This is the lower half of a toy quadcopter's slide-in battery case; its underside is also the aircraft's. Datum: ground z = 0, origin midway between the rotors, tail toward +y.

- The channel has its front wall at y = -18.4, its sides at x = ±18.5 and its roof at z = 28, and is open at the tail. Rails stand at x = ±17.45 and end at y = 62. The lid's rim hangs on their tops at z = 26.8, which slope down to z = 23.4 over the last 8.5 mm. The underside lies at z = 14.
- A lid, permanently joined, has its lower face at z = 26.8. Its release tab, 14 mm wide with its underside at z = 21.2, lies at y = 61 to 67 and moves down 2.7 mm.
- Pouch cell: 30 x 62 x 8.5 mm, centred at y = 25. Its front 4 mm is a circuit board 20 mm wide, which must carry no load. A crash pushes the cell with about 5 N.
- Socket: 10 x 7 x 6 mm, mouth at y = -18, base at z = 20.3, flange 13 x 1 mm, 1.15 behind the mouth. It takes plugging forces.
- The cell needs air. A finger must be able to pull the pack out, and it must not go in tail first.
- 100,000 a year.

The cell needs a stiff box that can be closed for good, so the tray is injection moulded in ABS, which welds well. A 0.3 mm ridge round the rim melts first under ultrasound.

The box is 34.4 mm wide and passes between the rails with 0.25 mm on each side. Walls are 1 mm and the floor 1.2. Near the tail a lug on each side reaches out to x = 18.25. The right way round, it ends up just behind the rail; tail first, it jams on the rail near the mouth.

Ribs hold the pouch with 0.3 mm of play. In front, two stops bear on its shoulders, 0.7 mm clear of the circuit board, with gussets against the 5 N. A wall behind keeps the cell out of the tab's recess. A notch in the tail wall ends the tab's travel after 3 mm, or 2.7 once the ridge has melted.

The socket's flange is caught between the front wall and two ribs, so plugging doesn't load its leads. Sixty vents cool the cell, and three ridges under the tail give the finger a hold.

CAD program (build123d, mm):

```python
"""Battery tray."""

import math
from build123d import *

WALL, PLATE = 0.92, 1  # of the shells, and of the small flat pieces
DRAFT = 1  # degrees
RIB_DRAFT = 0.6  # degrees
SHUT_DRAFT = 3  # degrees, where steel shuts on steel
GAP = 0.15  # between mouldings that only pass each other
TAIL_Y = 67.5
BELLY_Z, FLOOR_Z = 14, 15.2
ENGRAVED = 0.25
CASE_X, RIM_X, CASE_Y, CASE_R, CASE_WALL, LID_Z = 17.2, 18.25, -18, 1.5, 1, 27.7
RAIL_Z = LID_Z - WALL
WELD_BEAD = 0.3
TRAY_Z = RAIL_Z - WELD_BEAD
CASE_TAIL = ((65, 67.3), (64.9, 67.2), (62.7, 64.7))  # y of the corners and of the middle: lid, tray's rim, sole
VENT_COUNT, VENT_PITCH, VENT, VENT_Y, FLUTE_L = (6, 10), (5.6, 6), (1.8, 3), 14.7, 61
GRIP_Y, GRIP_W, GRIP_HS, GRIP_PITCH, GRIP_DISH = 55, 15, (1.5, 1.2, 0.9), 2.2, 5.5
KEY_Y, KEY_H = 62.8, 3  # a lug under each side of the rim stops the pack at the mouth if it comes tail first
CASE_RIB_YS, CELL_STOP_X, CELL_STOP_Z, CELL_GUSSET = (9, 27, 45), 10.7, 23.3, 4
LATCH_X = 7
LATCH_Y = (44, 61)
TAB_Z = 21.2
TAB_ROOM = 3
CELL, CELL_Y, CELL_BOARD, CELL_PLAY = (30, 62, 8.5), 25, (20, 4), 0.3  # pouch 853060 with its protection board
POWER_W = 10
POWER_L = 7
POWER_Z = 20.3
POWER_FLANGE = (13, 1, 1.15)


def lean(height, degrees=DRAFT):
    return abs(height) * math.tan(math.radians(degrees))


def both_sides(half):
    """The points of the left side, then their mirror images on the right."""
    return [*half, *((-x, *rest) for x, *rest in reversed(half) if x)]


def rect(x0, x1, y0, y1, r=0):
    (x0, x1), (y0, y1) = sorted((x0, x1)), sorted((y0, y1))
    return [(x0, y0, r), (x1, y0, r), (x1, y1, r), (x0, y1, r)]


def outline(corners, z=0, inset=0):
    """A closed wire at height z through anticlockwise corners (x, y, radius), moved inward by inset."""
    points, turns = [Vector(x, y, z) for x, y, _ in corners], []
    for k, (point, (_, _, r)) in enumerate(zip(points, corners)):
        come, go = (point - points[k - 1]).normalized(), (points[(k + 1) % len(points)] - point).normalized()
        angle = math.atan2(come.cross(go).Z, come.dot(go))
        inward = Vector(0, 0, 1).cross(come + go).normalized()
        point += inward * (inset / math.cos(angle / 2))
        r = r and max(r - math.copysign(1, angle) * inset, 0.2)
        reach = r * math.tan(abs(angle) / 2)
        turns.append((point - come * reach, point + inward * math.copysign(r / math.cos(angle / 2) - r, angle), point + go * reach, r))
    edges = []
    for k, (start, middle, end, r) in enumerate(turns):
        if r:
            edges.append(Edge.make_three_point_arc(start, middle, end))
        edges.append(Edge.make_line(end, turns[(k + 1) % len(turns)][0]))
    return Wire(edges)


def ruled(*wires):
    return Solid.make_loft(list(wires), ruled=True)


def prism(corners, z0, z1, draft=0, inset=0):
    """Has the outline's size at z0 and narrows by the draft toward z1; a negative draft widens it."""
    if not draft:
        return Solid.extrude(Face(outline(corners, z0, inset)), (0, 0, z1 - z0))
    return ruled(outline(corners, z0, inset), outline(corners, z1, inset + lean(z1 - z0, draft)))


def with_mirror(shape):
    return [shape, shape.mirror(Plane.YZ)]


def case_plan(level, half_width, narrower=0, r=CASE_R):
    corner_y, middle_y = CASE_TAIL[level]
    return both_sides([(half_width - narrower, CASE_Y + narrower, r), (half_width - narrower, corner_y, r), (0, middle_y, 70)])


def tray_rim(inset, z=TRAY_Z):
    """The corners are as round inside as outside."""
    return outline(case_plan(1, CASE_X, r=CASE_R + inset), z, inset)


def tray_skin(inset=0):
    floor = inset / CASE_WALL * (FLOOR_Z - BELLY_Z)
    return ruled(tray_rim(inset), outline(case_plan(2, CASE_X, lean(TRAY_Z - BELLY_Z), CASE_R + inset), BELLY_Z + floor, inset))


def tray_notches():
    """For the socket at the nose, and for the latch's tab at the tail, whose travel the floor of its notch ends."""
    return [prism(rect(-POWER_W / 2 - 0.1, POWER_W / 2 + 0.1, CASE_Y - 1, CASE_Y + 1.5), POWER_Z, LID_Z, -SHUT_DRAFT),
            prism(rect(-LATCH_X - 0.5, LATCH_X + 0.5, LATCH_Y[1], TAIL_Y + 1), TAB_Z - TAB_ROOM, LID_Z, -SHUT_DRAFT)]


(columns, rows), (pitch_x, pitch_y) = VENT_COUNT, VENT_PITCH
with BuildPart() as tray:
    add(tray_skin())
    add(tray_skin(CASE_WALL), mode=Mode.SUBTRACT)
    outside, inside = (ruled(tray_rim(CASE_WALL / 2 + way * WELD_BEAD), tray_rim(CASE_WALL / 2 + way * 0.05, RAIL_Z)) for way in (-1, 1))
    add(outside - inside)
    add(with_mirror(prism(rect(CASE_X - CASE_WALL / 2, RIM_X, KEY_Y, KEY_Y + PLATE), TRAY_Z, TRAY_Z - KEY_H, RIB_DRAFT)))
    add(tray_notches(), mode=Mode.SUBTRACT)

    # Gusseted stops bear on the pouch's shoulders, beside its protection board, and a wall shuts it off from the tab's recess
    wall_x, floor_z = CASE_X - 0.6, FLOOR_Z - 0.3
    front, back = CELL_Y - CELL[1] / 2 + CELL_BOARD[1] - CELL_PLAY, CELL_Y + CELL[1] / 2 + CELL_PLAY
    ribs = [rect(CELL[0] / 2 + CELL_PLAY, wall_x, y - PLATE / 2, y + PLATE / 2) for y in CASE_RIB_YS]
    ribs += [rect(CELL_STOP_X, wall_x, front - PLATE, front), rect(CELL_STOP_X, CELL_STOP_X + PLATE, front - PLATE - CELL_GUSSET, front)]

    # The socket's flange lies between the front wall and two ribs, and its body on a third
    width, thick, depth = POWER_FLANGE
    x, y = width / 2 + 2 * GAP, CASE_Y + depth + thick + GAP
    ribs += [rect(POWER_W / 2 + GAP, x + PLATE, y, y + PLATE), rect(x, x + PLATE, CASE_Y + 0.6, y + PLATE)]
    add([side for rib in ribs for side in with_mirror(prism(rib, CELL_STOP_Z, floor_z, -RIB_DRAFT))])
    add(prism(rect(-wall_x, wall_x, back, back + WALL), CELL_STOP_Z, floor_z, -RIB_DRAFT))
    add(prism(rect(-PLATE / 2, PLATE / 2, CASE_Y + 0.6, CASE_Y + POWER_L - 1), POWER_Z, floor_z, -RIB_DRAFT))

    # Six flutes of ten vents, lines between them, and a dish ahead of the grip's ridges
    with BuildSketch(Plane((0, VENT_Y, BELLY_Z))):
        with GridLocations(pitch_x, 0, columns, 1):
            Rectangle(VENT[0] + 0.4, FLUTE_L)
        with GridLocations(pitch_x, 0, columns - 1, 1):
            Rectangle(1, FLUTE_L)
        with Locations((0, GRIP_Y - VENT_Y)):
            Circle(GRIP_DISH)
            Rectangle(GRIP_W, GRIP_W, align=(Align.CENTER, Align.MIN), mode=Mode.SUBTRACT)
    extrude(amount=ENGRAVED, mode=Mode.SUBTRACT)
    for k, height in enumerate(GRIP_HS):
        y = GRIP_Y + k * GRIP_PITCH
        add(prism(rect(-GRIP_W / 2, GRIP_W / 2, y - 0.55, y + 0.55, 0.4), BELLY_Z + 2 * ENGRAVED, BELLY_Z - height, DRAFT))
    with BuildSketch(Plane((0, VENT_Y, BELLY_Z))):
        with GridLocations(pitch_x, pitch_y, columns, rows):
            RectangleRounded(*VENT, 0.6)
    extrude(amount=FLOOR_Z - BELLY_Z, mode=Mode.SUBTRACT)

result = tray.part
```
